One folding blade for a two-bladed drone propeller that turns anticlockwise seen from above. The datum is the blade's upright pivot, 31 mm from the rotor's shaft.

- The propeller sweeps a circle of 838 mm.
- Each blade lifts 62 N at 3,250 rpm in hover, and 106 N at 4,200 rpm at most.
- A bronze bush, 14 mm outside and 12 mm long, is pressed in and turns on the pivot pin.
- The hub's plates are 16 mm apart. Two washers of 1 mm and a wave washer that needs 0.7 mm share that gap with the blade.
- Hub spacers of 7 mm diameter stand 22 mm inward of the pivot and 12 mm to either side. The blade folds up to 105° each way between them.
- It meets rain, sun, crop chemicals and the odd stalk.
- 1,600 a year are needed.

The pull outweighs the lift. A blade of about 0.105 kg with its mass centred 0.167 m from the shaft pulls 0.105 × 0.167 × 440² = 3.4 kN at 4,200 rpm. The root keeps at least 185 mm², so the pull alone gives 18 MPa. Bending by the lift comes on top and needs testing.

Glass-filled nylon is moulded to the finished twist, from 18° near the root to 6° at the tip. A solid root 12.6 mm deep would set with voids. Grooves 1.6 mm wide in both faces leave ribs on a 3.2 mm web, and they loop round the eye.

The eye is 32 mm across, which clears the spacers, and 13.3 mm high, which fills the gap left by the washers. Its bore is reamed 0.03 mm under size for the bush. The blade rises 2 mm over its first 150 mm, so that its pull offsets part of the bending. Both edges end in a 1 mm land where the mould parts.

The model, in CadQuery:

```python
"""Blade CCW."""

import math
import cadquery as cq

PIN_TIGHT = 0.03  # holes for pressed pins and bushes are reamed so much under size
HUB_GAP = 16
BUSH_D = 14
WASHER_T = 1
WAVE_GAP = 0.7
BLADE_EYE_D, BLADE_EYE_H, BLADE_CORE = 32, HUB_GAP - 2 * WASHER_T - WAVE_GAP, BUSH_D - 0.6
BLADE_WEB, ROOT_GROOVE_W, ROOT_GROOVE_R, ROOT_GROOVE_END = 3.2, 1.6, 11.8, 66
ROOT_GROOVES = [(0, ROOT_GROOVE_R, 0.18), (8, 6, 0.34), (10, 0, 0.5), (8, -6, 0.66), (0, -ROOT_GROOVE_R, 0.82)]  # x and y of its start, and its share of the chord
BLADE_RISE, BLADE_RISE_L = 2, 150  # the blade climbs from its root, so that its own pull offsets the bending by its lift
BLADE_ROWS = [(1, 15.4, -15.4, 0, 12.6, 0, 1), (22, 14, -14.5, 4, 10.8, 0, 1), (55, 19, -33, 16, 5.6, 2, 0.3), (92, 26, -49, 18, 5.2, 3.6, 0),
              (150, 25, -44, 14, 4.7, 3.4, 0), (215, 21, -36, 11, 4.2, 2.8, 0), (280, 17, -28, 8, 3.6, 2.2, 0), (340, 12, -22, 7, 3, 1.6, 0),
              (376, 7, -18, 6, 2.4, 1, 0), (388, -2, -14, 6, 2, 0.4, 0)]
BLADE_LAND = 1
UP, DOWN = cq.Vector(0, 0, 1), cq.Vector(0, 0, -1)


def eased(rows, count):
    """Rows at even steps, on curves that pass through the given ones and never overshoot them."""
    steps = [math.hypot(b[0] - a[0], max(abs(v - u) for u, v in zip(a[1:], b[1:]))) for a, b in zip(rows, rows[1:])]
    rates = [[(v - u) / h for u, v in zip(a, b)] for a, b, h in zip(rows, rows[1:], steps)]
    slopes = [rates[0], *([2 * p * q / (p + q) if p * q > 0 else 0 for p, q in zip(a, b)] for a, b in zip(rates, rates[1:])), rates[-1]]
    out = []
    for i in range(count):
        s, k = i * sum(steps) / (count - 1), 0
        while k < len(steps) - 1 and s > steps[k]:
            s, k = s - steps[k], k + 1
        t, h = s / steps[k], steps[k]
        out.append([(1 + 2 * t) * (1 - t) ** 2 * a + t * (1 - t) ** 2 * h * p + t * t * (3 - 2 * t) * b + t * t * (t - 1) * h * q
                    for a, b, p, q in zip(rows[k], rows[k + 1], slopes[k], slopes[k + 1])])
    return out


BLADE_STATIONS = eased(BLADE_ROWS, 28)


def mean_line(row, s):
    """The point at the share s of the chord, from the leading edge."""
    x, lead, trail, pitch, _, camber = row[:6]
    y = lead + (trail - lead) * s
    rise = BLADE_RISE * math.sin(math.pi / 2 * min(x / BLADE_RISE_L, 1))
    return cq.Vector(x, y, rise + y * math.tan(math.radians(pitch)) + 4 * camber * s * (1 - s))


def blade_section(row):
    """A cambered aerofoil, or an oval at the root, with a small land at each edge, where the mould parts."""
    chord, aerofoil, oval = (0, 0.06, 0.16, 0.32, 0.5, 0.75, 0.92, 1), (0, 0.5, 0.85, 1, 0.92, 0.55, 0.18, 0), (0, 0.45, 0.8, 0.97, 1, 0.92, 0.53, 0)
    fullness = [a + (b - a) * row[6] for a, b in zip(aerofoil, oval)]
    skins = []
    for side in (UP, DOWN):
        points = [mean_line(row, s) + side * ((BLADE_LAND + f * (row[4] - BLADE_LAND)) / 2) for s, f in zip(chord, fullness)]
        skins.append(cq.Edge.makeSpline(points, parameters=list(chord)))
    upper, lower = skins
    return cq.Wire.assembleEdges([
        upper,
        cq.Edge.makeLine(upper.endPoint(), lower.endPoint()),
        lower,
        cq.Edge.makeLine(lower.startPoint(), upper.startPoint()),
    ])


def groove_section(x, y, floor, side, lean=0):
    mouth, half = floor + side * BLADE_EYE_H / 2, ROOT_GROOVE_W / 2
    points = [(x, y - half, floor), (x, y + half, floor), (x - lean, y + half + 0.2, mouth), (x - lean, y - half - 0.2, mouth)]
    return cq.Wire.makePolygon([cq.Vector(*p) for p in points], close=True)


def root_groove(start, y, share, side):
    """Its floor follows the twist, and runs out where the blade has grown thin. side: 1 in the upper face."""
    sections = [groove_section(start, y, side * BLADE_WEB / 2, side, 0.2 if start else 0)]
    for point in (mean_line(row, share) for row in BLADE_STATIONS[1:] if row[0] < ROOT_GROOVE_END + 10):
        web = BLADE_EYE_H / 2 if point.x > ROOT_GROOVE_END else BLADE_WEB
        sections.append(groove_section(point.x, point.y, point.z + side * web / 2, side))
    return cq.Solid.makeLoft(sections, True)


def blade_moulding():
    """The melt enters behind the eye, so that its weld line lies along the load."""
    top = BLADE_EYE_H / 2
    eye = [(0, BLADE_CORE), (top, BLADE_CORE + 0.2), (top, BLADE_EYE_D - 0.3), (0, BLADE_EYE_D)]
    eye += [(-z, d) for z, d in eye[-2:0:-1]]
    eye_ring = cq.Workplane("XZ").polyline([(d / 2, z) for z, d in eye]).close().revolve(360, (0, 0, 0), (0, 1, 0))
    blade = (
        cq.Workplane(obj=cq.Solid.makeLoft([blade_section(row) for row in BLADE_STATIONS]))
        .cut(cq.Workplane("XY").cylinder(2 * BLADE_EYE_H, (BUSH_D + 2) / 2))
        .union(eye_ring)
    )
    for side in (-1, 1):
        half_ring = (
            cq.Workplane("YZ")
            .add(groove_section(0, ROOT_GROOVE_R, side * BLADE_WEB / 2, side))
            .toPending()
            .revolve(180, (0, 0, 0), (0, 1, 0))
        )
        grooves = cq.Workplane("XY").newObject([root_groove(*groove, side) for groove in ROOT_GROOVES])
        blade = blade.cut(half_ring).cut(grooves)
    return blade


result = blade_moulding().cut(cq.Workplane("XY").cylinder(2 * BLADE_EYE_H, (BUSH_D - PIN_TIGHT) / 2))
```
